We need the outer half of a toy robot's end wheel. Four go into each robot, two driven and two idling, so 200,000 a year of one part.

Take z = 0 on the track's centre line, positive outwards. The inner half has a rim of 47 teeth, 39.2 mm over the tips and 1.2 mm deep, and your rim must continue it. The teeth are straight-sided, 0.85 mm wide at the tip, with gaps 0.8 mm wide at the root. Keep z = −2 to +2 free at the rim for the track's lugs. The track reaches z = 12.8. In its middle the inner half has a D-shaped socket, 7.95 mm across with its flat 3.38 mm from the axis and facing the middle of a tooth gap, from z = 2 to z = −1.

The steel axle is 4 mm across up to z = 1.4. From z = 2 to its end at z = 9 it is a 3.5 mm seat with a straight knurl rolled on it. The wheel goes on from outside and must stop at the right depth. A stalled motor puts 0.21 N·m through the joint. The outer side is in full view.

The axle joint decides the material. A hub pressed over a knurl stays stretched for life, and nylon takes that without cracking. The bore is 3.4 mm, 0.1 mm under the seat, and grips over 6.4 mm. Stall torque shears that surface at 210 / (2π × 1.75² × 6.4) = 1.7 MPa. The bore is blind, so its floor stops the press when it meets the axle's end.

The grip lies in the 8.6 mm part of the hub, with about 2.6 mm of wall. The thinner D spigot, which enters the inner half and turns it, has a clearance bore and is not stretched by the knurl.

The part is moulded along its axis. The toothed rim runs from z = 2 to 13 and is hollow behind a 1.8 mm web, with four ribs from hub to rim. Outside, the web is sunk 1 mm and carries six thin spokes and a studded hub for looks.

The part in build123d (millimetres):

```python
"""Wheel face. The outer half of a sprocket or idler; z = 0 on the track's centre line."""

import math
from build123d import *

PIN_DRAFT = 0.6
KNURL_BITE = 0.1
LEAD_IN = 0.3
AXLE_D = 4.0
TRACK_X = 67.0
WHEEL_R, WHEEL_TEETH, WHEEL_HALF, WHEEL_GAP, WHEEL_LAND, WHEEL_TOOTH_H = 19.6, 47, 13.0, 2.0, 0.85, 1.2
WHEEL_BORE_R, WHEEL_DISH_R, WHEEL_DISH, WHEEL_HUB_D, WHEEL_FLAT = 16.3, 16.0, 1.0, 8.0, 3.4
WHEEL_SEAT = 2.8
AXLE_END = 76.0
WHEEL_KNURL_D = 3.5
AXLE_STEP = 0.6


def sin(degrees):
    return math.sin(math.radians(degrees))


def cos(degrees):
    return math.cos(math.radians(degrees))


def tan(degrees):
    return math.tan(math.radians(degrees))


def polar(r, degrees, about=(0, 0)):
    return (about[0] + r * cos(degrees), about[1] + r * sin(degrees))


def outline(corners, inset=0.0):
    """A sketch through corners (u, v) or (u, v, radius), moved in by inset."""
    points = [Vector(*c[:2]) for c in corners]
    sense = math.copysign(1, sum(a.cross(b).Z for a, b in zip(points, points[1:] + points[:1])))
    turns = []
    for k, corner in enumerate(corners):
        a, b = (points[k] - points[k - 1]).normalized(), (points[(k + 1) % len(points)] - points[k]).normalized()
        at = points[k] + Vector(-a.Y - b.Y, a.X + b.X) * (sense * inset / (1 + a.dot(b)))
        radius = corner[2] - math.copysign(1, sense * a.cross(b).Z) * inset if len(corner) > 2 else 0
        half = a.get_angle(b) / 2
        turns.append([at - a * radius * tan(half), at + (b - a).normalized() * radius * (1 / cos(half) - 1), at + b * radius * tan(half)] if radius > 0.3 else [at])
    edges = []
    for turn, following in zip(turns, turns[1:] + turns[:1]):
        edges += [Edge.make_three_point_arc(*turn)] if len(turn) == 3 else []
        edges.append(Edge.make_line(turn[-1], following[0]))
    return Face(Wire(edges))


def rect(u0, u1, v0, v1, radius=0.0):
    return [(u, v, radius) if radius else (u, v) for u, v in ((u0, v0), (u1, v0), (u1, v1), (u0, v1))]


def turned(corners, degrees, about=(0, 0)):
    return [(about[0] + c[0] * cos(degrees) - c[1] * sin(degrees), about[1] + c[0] * sin(degrees) + c[1] * cos(degrees), *c[2:]) for c in corners]


def across(axis, at):
    """The sketch plane across an axis: its u and v are (y, z), (x, z) or (x, y)."""
    return {"x": Plane.YZ.offset(at), "y": Plane.XZ.offset(-at), "z": Plane.XY.offset(at)}[axis]


WAY = {"x": Vector(1, 0, 0), "y": Vector(0, 1, 0), "z": Vector(0, 0, 1)}


def pad(sketch, axis, start, end, slope=0.0, inset=0.0, edge=0.0):
    """A sketch extruded from start to end; it narrows by the draft slope, and its far edge may be rounded."""
    face = across(axis, start) * (outline(sketch, inset) if isinstance(sketch, list) else sketch)
    way = WAY[axis] * math.copysign(1, end - start)
    solid = extrude(face, abs(end - start), dir=way, mode=Mode.PRIVATE, clean=False).solid()
    if slope:
        solid = solid.draft([f for f in solid.faces() if abs(f.normal_at().dot(way)) < 0.5], Plane(face.center(), z_dir=way), slope)
    if edge:
        solid = solid.fillet(edge, solid.faces().sort_by(Axis((0, 0, 0), way))[-1].edges())
    return solid


def spun(profile, axis="z", at=(0, 0)):
    """A profile of (radius, place along the axis) revolved about the axis through at."""
    sketch = Plane.XZ * outline([(c[0], -c[1] if axis == "y" else c[1], *c[2:]) for c in profile])
    return across(axis, 0).location * Pos(*at) * revolve(sketch, Axis.Z, mode=Mode.PRIVATE).solid()


def peg(d, axis, at, start, end, slope=PIN_DRAFT):
    """A round boss or bore, d across at its end and wider by the draft at its start."""
    return spun([(0, start), (d / 2 + abs(end - start) * tan(slope), start), (d / 2, end), (0, end)], axis, at)


def rib(corners, axis, root, tip):
    """A rib with the given outline at its tip, thicker toward its root."""
    return pad(corners, axis, root, tip, PIN_DRAFT, -abs(tip - root) * tan(PIN_DRAFT))


def serrated(radius, teeth, height, land):
    """A disc with straight-sided teeth; the first gap lies on +u."""
    step, half = 360 / teeth, math.degrees(land / 2 / radius)
    return [polar(r, k * step + a) for k in range(teeth) for r, a in ((radius - height, -half), (radius - height, half), (radius, step / 2 - half), (radius, step / 2 + half))]


def d_shape(d, flat):
    """The sketch of a round with one flat, flat from the centre, on +u."""
    side = math.sqrt(d * d / 4 - flat * flat)
    return Face(Wire([Edge.make_three_point_arc((flat, side), (-d / 2, 0), (flat, -side)), Edge.make_line((flat, -side), (flat, side))]))


def rosette(axis, at, floor, reach, hub):
    """The six thin spokes, which flare into the studded hub."""
    side = [(hub * 0.7, hub * 0.36), (hub * 1.5, 0.5), (reach + 0.3, 0.35)]
    spokes = [pad(turned([(u, -v) for u, v in side] + side[::-1], a, at), axis, floor - 0.2, floor + 0.5) for a in range(0, 360, 60)]
    studs = [peg(hub * 0.42, axis, polar(hub, a, at), floor - 0.2, floor + 1, 5) for a in range(0, 360, 60)]
    return [*spokes, *studs, peg(2 * hub, axis, at, floor - 0.2, floor + 0.6, 5), peg(hub, axis, at, floor, floor + 1.1, 5)]


def wheel_rim(start, end):
    return pad(serrated(WHEEL_R, WHEEL_TEETH, WHEEL_TOOTH_H, WHEEL_LAND), "z", start, end, 0.55)


floor = WHEEL_HALF - WHEEL_DISH
with BuildPart() as wheel:
    add(wheel_rim(WHEEL_GAP, WHEEL_HALF))
    add([peg(2 * WHEEL_BORE_R, "z", (0, 0), WHEEL_GAP, floor - 1.8), peg(2 * WHEEL_DISH_R, "z", (0, 0), WHEEL_HALF, floor, 15)], mode=Mode.SUBTRACT)
    add(rosette("z", (0, 0), floor, WHEEL_DISH_R, 4.4))
    # Hub, with a flat that clocks the inner half
    add([peg(WHEEL_HUB_D + 0.6, "z", (0, 0), floor - 1, WHEEL_GAP), pad(d_shape(WHEEL_HUB_D, WHEEL_FLAT), "z", WHEEL_GAP, WHEEL_GAP - WHEEL_SEAT, PIN_DRAFT)])
    add([rib(turned(rect(3, WHEEL_BORE_R + 0.6, -0.55, 0.55), a), "z", floor - 1, WHEEL_GAP) for a in range(45, 360, 90)])
    # The bore's floor stops the press on the axle's end
    mouth, grip, end = WHEEL_GAP - WHEEL_SEAT, (WHEEL_KNURL_D - KNURL_BITE) / 2, AXLE_END - TRACK_X
    add(spun([(0, mouth), (AXLE_D / 2 + LEAD_IN, mouth), (AXLE_D / 2 + 0.05, WHEEL_GAP - 0.2), (grip, WHEEL_GAP + AXLE_STEP), (grip, end), (0, end)]), mode=Mode.SUBTRACT)

result = wheel.part
```
